This is the floor of a small servo's gear room: motor and potentiometer below, greased gears above. x runs from the case's middle, z from the servo's underside; mm.
- Case below: 40.5×20.5, top z 16.4, recess 39×19×0.8. Cover above: foot z 23.6, room 38.2×18.1.
- x −9.9: motor Ø17.4, face z 21.3, pilot Ø6×1, M1.6 holes at y ±6, pinion Ø5 to z 24.6. Above: Ø2 pin from z 25.9; its gear rests at z 28, bore Ø8.4 from z 24.7.
- x −0.9: bush Ø4×1.3, foot z 22; wheel Ø14.2, z 23.4–24.2, meets the pinion.
- x 10.1: bearing, bore 6×2.5, foot z 26.3, 150 N sideways. Potentiometer 11×9.5 under z 21.3, collar Ø5×2, shaft Ø3, 1.6 mm screws at y ±6.4.
- Ø2 screws pass at (±17.7, ±7.7); 1.6 mm screws end at (3, ±8), z 19.7.
−10 to 60 °C; 20,000 yearly.

One piece has to place three gear axes, so it is moulded in PA6-GF30, with every seat along z for a two-plate mould. The floor is 1.1 mm thick.

Over the motor stands a Ø7.8 dome, which fits inside the gear's Ø8.4 bore and holds the pin. Its side is cut back 0.25 mm clear of the wheel, so that the wheel reaches the pinion inside.

The bearing sits on a Ø5.98 journal on a Ø7.1 tower, bored for the potentiometer's shaft. At the tower's foot, 150 N × 5.15 mm gives about 30 MPa. Four ribs and the potentiometer's screw bosses brace it further, because a leaning tower would spoil the mesh.

A spigot of 38.8 × 18.8 enters the case. A lip 0.8 high enters the cover, and six crush ribs on it take up the play. The 1.6 mm screws form their threads in Ø1.3 pilots; the Ø2 screws pass through Ø2.2 holes.

The part in build123d (millimetres):

```python
"""Gear deck."""

import functools
import math
from build123d import *

case_l = 40.5
case_w = 20.5
case_r = 0.9
deck_z = 16.4
cover_z = 23.6
wall = 1.1  # plastic floors and roofs
draft, side_draft = 1.0, 3.0  # the spigot, the lip with its crush ribs and the dome's bore lean in further
rim_t, recess_h, recess_r = 0.75, 0.8, 1.6  # a recess in each end of the aluminium case
spigot_play, spigot_h, lip_t = 0.1, recess_h, 0.8  # the plastic lips that enter it and seat on its floor
spigot_l, spigot_w = case_l - 2 * (rim_t + spigot_play), case_w - 2 * (rim_t + spigot_play)
room_l, room_w = spigot_l - 2 * lip_t, spigot_w - 2 * lip_t
lead_in, inside_r = 0.3, 0.3  # chamfer at seats, and fillet in the mouldings
output_x, output_span = 10.1, 11.0
motor_span = 9.0
centre_x = output_x - output_span
motor_x = centre_x - motor_span
pry_l, pry_w, pry_h = 2.0, 0.6, 0.25  # notches at the corners of the seam
edge_r = 0.3
cover_room_l, cover_room_w = 38.2, 18.1
top_screw_x = 3.0
top_screw_y = 8.0
small_pitch = 0.5
small_pilot_d = 1.3
small_boss_d = 3.2
pot_screw_l = 5
case_screw_x = 17.7
case_screw_y = 7.7
case_clear_d = 2.2
corner_r = 1.8
motor_clear_d = 1.8
motor_d = 17.4
motor_z = 21.3
motor_play = 0.2
motor_pilot_d = 6.0
motor_bolt_circle = 12.0
mesh_1 = (0.3, 14, 46, 0.3, 0.07)  # motor to gear 1
pinion_thinning = 0.02
motor_pin_l = 8
seat_d = 2.005
bush_d, bush_h, bush_grip, deck_bush_z = 4.0, 1.3, 0.04, 22.0
thrust = 0.1  # a pinion stands proud of its wheel and takes the end load
end_float, gear_gap, output_gap = 0.2, 0.5, 0.4  # of each stack of gears, and the room between faces that pass each other
wheel_1_t = 0.8
wheel_2_t = 1.1
pinion_2_z = 28.0
wheel_3_t = 2.0
output_t = 3.8
gear_1_z = deck_bush_z + bush_h
wheel_2_z = gear_1_z + thrust + wheel_1_t + gear_gap
gear_3_z = output_z = wheel_2_z + wheel_2_t + gear_gap
wheel_3_z = output_z + output_t + output_gap
gears_top_z = wheel_3_z + wheel_3_t + thrust
cover_bush_z = gears_top_z + end_float
bearing_bore = 6
bearing_w = 2.5
end_play = 0.1
seat_play = 0.02
floor_z, skirt_draft = motor_z + wall, 0.5
dome_d, dome_z, dome_roof, dome_boss_d, wheel_play = 7.8, 26.0, 1.0, 3.8, 0.25
motor_pin_z = cover_bush_z + bush_h - end_float - motor_pin_l
tower_d = 7.1  # carries the lower bearing's journal
lip_h, lip_play = 0.8, 0.05  # the register of the top cover
crush_r, crush_nip = 0.4, 0.02  # six crush ribs on that lip centre the cover without play
gusset_angle, gusset_z, gusset_l = 50, 25.7, 9.6  # four ribs carry the tower's side load to the screw bosses
pot_l, pot_w, pot_h, pot_collar_d, pot_collar_h = 11.0, 9.5, 4.5, 5.0, 2.0
pot_shaft_d = 3.0
pot_play = 0.1
collar_play = 0.04
pot_screw_y, pot_ear_t, pot_boss_z = 6.4, 1.5, 25.8  # it is screwed flat to the deck by its two ears
UP = (Align.CENTER, Align.CENTER, Align.MIN)
DOWN = (Align.CENTER, Align.CENTER, Align.MAX)
corners = [(i * case_screw_x, j * case_screw_y) for i in (-1, 1) for j in (-1, 1)]
top_screws = [(top_screw_x, j * top_screw_y) for j in (-1, 1)]
motor_screws = [(motor_x, j * motor_bolt_circle / 2) for j in (-1, 1)]
pot_screws = [(output_x, j * pot_screw_y) for j in (-1, 1)]


def level(z):
    return Plane.XY.offset(z)


def lean(height, angle):
    return height * math.tan(math.radians(angle))


def places(points, z):
    return [(x, y, z) for x, y in points]


def corner_pads(radius):
    """A pad round each case screw that runs out into its corner."""
    reach = 6
    with BuildSketch() as pads:
        with GridLocations(2 * (case_screw_x - radius) + reach, 2 * (case_screw_y - radius) + reach, 2, 2):
            RectangleRounded(reach, reach, radius)
    return pads.sketch


def wheel_of(mesh):
    return mesh[0], mesh[2], -mesh[3], round(mesh[4] - pinion_thinning, 3)


def tip_d(gear):
    module, teeth, shift, _ = gear
    return module * (teeth + 2 + 2 * shift)


@functools.cache
def deck_room():
    """The room under the deck's floor, with the holes that open into it."""
    foot_z, boss_foot_z = deck_z - spigot_h, motor_z - pot_h
    with BuildPart() as room:
        with BuildSketch(level(foot_z)):
            Rectangle(room_l, room_w)
        extrude(amount=motor_z - foot_z, taper=draft)
        fillet(room.edges().group_by(Axis.Z)[-1], inside_r)
        with BuildSketch(level(motor_z)):
            add(corner_pads(corner_r + lean(motor_z - foot_z, draft)))
        extrude(amount=foot_z - motor_z, taper=draft, mode=Mode.SUBTRACT)
        with Locations((motor_x, 0, foot_z)):
            Cone(motor_d / 2 + motor_play, motor_d / 2 + motor_play - lean(motor_z - foot_z, draft), motor_z - foot_z, align=UP)
        # bosses of the top screws, tied to the side walls
        with BuildSketch(level(motor_z)):
            for x, y in top_screws:
                with Locations((x, y + math.copysign(small_boss_d / 2, y))):
                    SlotCenterToCenter(small_boss_d, small_boss_d, rotation=90)
        extrude(amount=boss_foot_z - motor_z, taper=draft, mode=Mode.SUBTRACT)
        # two ribs clock the potentiometer for its screws
        with BuildSketch(level(motor_z)):
            with Locations((output_x, 0)):
                with GridLocations(pot_l + lip_t + 2 * pot_play, 0, 2, 1):
                    Rectangle(lip_t, pot_w / 2)
        extrude(amount=-pot_collar_h, mode=Mode.SUBTRACT)
        with Locations(*places(pot_screws, motor_z)):
            Cylinder(small_pilot_d / 2, pot_screw_l - pot_ear_t + small_pitch, align=UP)
            Cone(small_pilot_d / 2 + lead_in, small_pilot_d / 2, lead_in, align=UP)
        with Locations(*places(top_screws, boss_foot_z)):
            Cylinder(small_pilot_d / 2, cover_z - boss_foot_z, align=UP)
        with Locations(*places(corners, foot_z)):
            Cylinder(case_clear_d / 2, cover_z - foot_z, align=UP)
        with Locations(*places(motor_screws, motor_z)):
            Cylinder(motor_clear_d / 2, wall, align=UP)
        pilot_r, collar_seat_r = (motor_pilot_d + seat_play) / 2, (pot_collar_d + collar_play) / 2
        with Locations((motor_x, 0, motor_z)):
            Cylinder(pilot_r, wall, align=UP)
            Cone(pilot_r + lead_in, pilot_r, lead_in, align=UP)
        bore_h = dome_z - dome_roof - floor_z
        with Locations((motor_x, 0, floor_z)):
            Cone(pilot_r, pilot_r - lean(bore_h, side_draft), bore_h, align=UP)
        with Locations((output_x, 0, motor_z)):
            Cylinder(collar_seat_r, pot_collar_h + end_play, align=UP)
            Cone(collar_seat_r + lead_in, collar_seat_r, lead_in, align=UP)
            Cylinder(pot_shaft_d / 2 + lead_in, output_z + bearing_w - end_play - motor_z, align=UP)
    return room.part


def deck_tray(length, width):
    """The gears lie in it."""
    with BuildPart() as tray:
        with BuildSketch(level(cover_z)):
            Rectangle(length, width)
        extrude(amount=floor_z - cover_z, taper=draft)
        fillet(tray.edges().group_by(Axis.Z)[0], inside_r)
        with BuildSketch(level(cover_z)):
            add(corner_pads(corner_r))
            with Locations(*top_screws):
                Circle(small_boss_d / 2)
        extrude(amount=floor_z - cover_z, taper=-draft, mode=Mode.SUBTRACT)
    return tray.part


def tower_gussets():
    """They fall from the tower to just under the seam."""
    low_z = cover_z - 2 * thrust
    with BuildPart() as gussets:
        with BuildSketch(level(floor_z)):
            for angle in (gusset_angle, -gusset_angle):
                Rectangle(2 * gusset_l, lip_t + 2 * lean(gusset_z - floor_z, draft), angle)
        extrude(amount=gusset_z - floor_z, taper=draft)
        with BuildSketch(Plane.XZ):
            Polygon((0, floor_z), (gusset_l, floor_z), (gusset_l, low_z), (gusset_l - wall, low_z), (tower_d / 2, gusset_z), (0, gusset_z), align=None)
        revolve(axis=Axis.Z, mode=Mode.INTERSECT)
    return gussets.part


def pot_bosses():
    """The bosses of the potentiometer's screws, tied to the tower and joined to the side walls."""
    wall_y = cover_room_w / 2 - lip_t / 2
    with BuildPart() as bosses:
        with BuildSketch(level(pot_boss_z)):
            with GridLocations(0, 2 * pot_screw_y, 1, 2):
                Circle(small_boss_d / 2)
        extrude(amount=floor_z - pot_boss_z, taper=-draft)
        with BuildSketch(level(cover_z + lip_h / 2)):
            Rectangle(lip_t, 2 * pot_screw_y)
            with GridLocations(0, wall_y + pot_screw_y, 1, 2):
                Rectangle(small_boss_d - lead_in, wall_y - pot_screw_y)
        extrude(amount=floor_z - cover_z - lip_h / 2, taper=-draft)
    return bosses.part


def deck_dome():
    """The dome over the motor pinion: it holds gear 2's pin and is cut back where wheel 1 reaches in."""
    with BuildPart() as dome:
        with Locations((motor_x, 0, floor_z)):
            Cone(dome_d / 2, dome_d / 2 - lean(dome_z - floor_z, draft), dome_z - floor_z, align=UP)
        fillet(dome.edges().group_by(Axis.Z)[-1], 2 * edge_r)
        with Locations((motor_x, 0, dome_z)):
            Cone(dome_boss_d / 2, dome_boss_d / 2 - lean(pinion_2_z - dome_z, draft), pinion_2_z - dome_z, align=UP)
        with Locations((centre_x, 0, floor_z)):
            reach = tip_d(wheel_of(mesh_1)) / 2 + wheel_play
            Cone(reach, reach + lean(pinion_2_z - floor_z, skirt_draft), pinion_2_z - floor_z, align=UP, mode=Mode.SUBTRACT)
        with Locations((motor_x, 0, pinion_2_z)):
            Cylinder(seat_d / 2, pinion_2_z - motor_pin_z, align=DOWN, mode=Mode.SUBTRACT)
            Cone(seat_d / 2, (seat_d + lead_in) / 2, lead_in, align=DOWN, mode=Mode.SUBTRACT)
    return dome.part


@functools.cache
def make_gear_deck():
    lip_l, lip_w = cover_room_l - 2 * lip_play, cover_room_w - 2 * lip_play
    with BuildPart() as deck:
        with BuildSketch(level(deck_z)):
            RectangleRounded(case_l, case_w, case_r)
        extrude(amount=cover_z - deck_z, taper=skirt_draft)
        # spigot into the middle case and lip into the top cover
        with BuildSketch(level(deck_z)):
            RectangleRounded(spigot_l, spigot_w, recess_r)
        extrude(amount=-spigot_h, taper=side_draft)
        with BuildSketch(level(cover_z)):
            Rectangle(lip_l, lip_w)
            Rectangle(lip_l - 2 * lip_t, lip_w - 2 * lip_t, mode=Mode.SUBTRACT)
            add(corner_pads(corner_r + lead_in), mode=Mode.SUBTRACT)
            with Locations(*top_screws):
                Rectangle(small_boss_d + 2 * lead_in, small_boss_d, mode=Mode.SUBTRACT)
        extrude(amount=lip_h, taper=side_draft)
        crush_x, crush_y = (side / 2 + crush_nip - crush_r for side in (cover_room_l, cover_room_w))
        with Locations(*places([(i * crush_x, 0) for i in (-1, 1)] + [(x, j * crush_y) for x in (motor_x, output_x) for j in (-1, 1)], cover_z)):
            Cone(crush_r, crush_r - lean(lip_h - lead_in, side_draft), lip_h - lead_in, align=UP)
        add(deck_tray(lip_l - 2 * lip_t, lip_w - 2 * lip_t), mode=Mode.SUBTRACT)
        # wheel 1 passes the top screws' bosses
        with Locations((centre_x, 0, gear_1_z - lead_in)):
            Cylinder(tip_d(wheel_of(mesh_1)) / 2 + lead_in, wall, align=UP, mode=Mode.SUBTRACT)
        # pry notches
        with Locations((0, 0, cover_z)):
            with GridLocations(case_l - pry_l, case_w - pry_w, 2, 2):
                Box(pry_l, pry_w, pry_h, align=DOWN, mode=Mode.SUBTRACT)
        add(deck_dome())
        # seat of the centre pin's bush
        with Locations((centre_x, 0, floor_z)):
            Cone(bush_d / 2 + wall, bush_d / 2 + lip_t, gear_1_z - 2 * thrust - floor_z, align=UP)
        with Locations((centre_x, 0, deck_bush_z)):
            Cylinder((bush_d - bush_grip) / 2, bush_h, align=UP, mode=Mode.SUBTRACT)
        with Locations((centre_x, 0, gear_1_z - 2 * thrust)):
            Cone((bush_d - bush_grip) / 2, (bush_d - bush_grip + lead_in) / 2, lead_in, align=DOWN, mode=Mode.SUBTRACT)
        # tower with the shoulder and journal of the lower bearing
        journal_r, journal_z = (bearing_bore - seat_play) / 2, output_z + bearing_w - end_play
        with BuildSketch(Plane.XZ):
            with Locations((output_x, 0)):
                Polygon((0, floor_z), (tower_d / 2, floor_z), (tower_d / 2 - lean(output_z - floor_z, draft), output_z),
                        (journal_r, output_z), (journal_r, journal_z - lead_in), (journal_r - lead_in / 2, journal_z), (0, journal_z), align=None)
        revolve(axis=Axis((output_x, 0, 0), (0, 0, 1)))
        with Locations((output_x, 0)):
            add([tower_gussets(), pot_bosses()])
        add(deck_room(), mode=Mode.SUBTRACT)
    return deck.part


result = make_gear_deck()
```
